Design the picking pin of a 96-pin colony-picking head: 3,840 a year. Air at 2 bar fires each pin down 18 mm to touch a colony about 1 mm wide, and a spring lifts it again. Heights are from the top of the head's body, which a plate with a 2.5 mm air port closes. The pin runs in a 5 mm bore, 30 mm deep, then in a 3 mm hole that leaves the body at 38 mm. The spring stands on the bore's floor; it is 4.7 mm outside, 4.1 mm inside, 32 mm long when free, about 5 mm when solid, and has a rate of 0.06 N/mm. At rest the tip stands 63 mm down. Fired, it must stay within 0.3 mm of the bore's axis, and air must push at least twice as hard as the spring. Air under the piston must escape. The pin is washed in water, bleach and ethanol, then dried with hot air.

Bleach and ethanol at every wash call for stainless 316, passivated; bleach still has to be rinsed off. It is turned from bar in short feeds, which keeps the slim end from whipping, and ground where it runs.

- **Piston:** 4.96 mm across and 5 mm long, with no seal. 19.3 mm² at 0.2 N/mm² gives 3.9 N. The spring, 25 mm compressed at full stroke, gives 1.5 N, so the ratio is 2.6, or 2.3 at the start on the port's area.
- **Stop:** a 3.8 mm collar fits inside the spring and ends 12 mm down. Its shoulder meets the bore's floor after 18 mm, with 7 mm left for the spring.
- **Shank:** 2.9 mm in the 3 mm hole. The play vents the air below the piston. With the piston's 0.04 mm it lets the fired tip stray 0.2 mm.
- **Tip:** 1 mm across for 4 mm, to suit the colony, then cones up through 2 mm to the shank, with no ledge to hold liquid.

The part in FreeCAD (millimetres):

```python
"""Pin."""

import FreeCAD as App
import Part
from FreeCAD import Vector

PIN_STROKE = 18
PIN_OUT = 25
PISTON_D = 5
PISTON_H = 5
GUIDE_D = 3
GUIDE_H = 8
COLLAR_D = 3.8
TIP_D = 1
PISTON_PLAY, GUIDE_PLAY = 0.04, 0.1  # the guide's play vents the room under the piston
HEAD_H = 38


def turned(points):
    profile = Part.makePolygon([Vector(x, 0, z) for x, z in [*points, points[0]]])
    return Part.Face(profile).revolve(Vector(0, 0, 0), Vector(0, 0, 1), 360)


PISTON_R, SHANK_R, PIN_L, COLLAR_END = (PISTON_D - PISTON_PLAY) / 2, (GUIDE_D - GUIDE_PLAY) / 2, HEAD_H + PIN_OUT, HEAD_H - GUIDE_H - PIN_STROKE
PIN_PROFILE = [(TIP_D / 2, -PIN_L), (TIP_D / 2, 4 - PIN_L), (1, 8 - PIN_L), (1, 19 - PIN_L), (SHANK_R, 22 - PIN_L), (SHANK_R, -COLLAR_END),
               (COLLAR_D / 2, -COLLAR_END), (COLLAR_D / 2, -PISTON_H), (PISTON_R, -PISTON_H), (PISTON_R, 0)]

pin = turned([(0, -PIN_L), *PIN_PROFILE, (0, 0)])

result = pin
Part.show(result)
```
